- Job: the vacuum wall between the two end pieces of a short CF40 connection, 126 mm face to face.
- Ends: each sits in a 38.2 mm socket against a flat shoulder. The shoulders are 116 mm apart, and the socket corners have a 0.2 mm radius.
- Beyond each shoulder the passage is 36 mm across. The vacuum-tight joint has to be made from that side; the socket gap stays open to the air.
- A loose ring with a 38.9 mm bore slides along the outside.
- Flow: at least 25 l/s for air in molecular flow through the whole 126 mm.
- Load: 1 bar outside, vacuum inside.
- Baked at up to 450 °C. The end pieces are 304 stainless steel.
- 1,000 a year.

Flow sets the bore. At 35 mm the long-tube rule gives 41 l/s and the entrance 112, so about 30 l/s together; 32 mm would give only 24.

A drawn 304 tube of 40 x 2.5 mm has this bore as it comes, and welds to its neighbours without filler. The bore stays as drawn. The ends are faced and the outside is turned to 38.1 mm, which leaves 0.1 mm of play in the sockets and 0.4 mm a side under the ring. It is then satin-polished.

The wall is 1.55 mm. Air pressure gives 0.1 x 38.1 / (2 x 1.55) = 1.2 MPa, so strength doesn't decide it. The weld makes more use of it: inside the 36 mm passage, 0.5 mm of the tube's end shows as a lip that can be melted into the corner.

The length is 116 mm, shoulder to shoulder. A 0.3 mm chamfer outside each end clears the socket's corner radius. The inner edges stay square, as metal for the weld.

The model, in CadQuery:

```python
"""Tube."""

import cadquery as cq

LENGTH = 126  # face to face
TUBE_D = 38.1
BORE_D = 35
SETBACK = 5  # from a flange's face to the tube's end
TUBE_L = LENGTH - 2 * SETBACK
LEAD_IN = 0.3  # chamfer where one piece enters another

tube = (
    cq.Workplane("XY")
    .circle(TUBE_D / 2)
    .extrude(TUBE_L)
    .faces("<Z or >Z")
    .edges()
    .chamfer(LEAD_IN)
    .cut(cq.Workplane("XY").circle(BORE_D / 2).extrude(TUBE_L))
)

result = tube
```
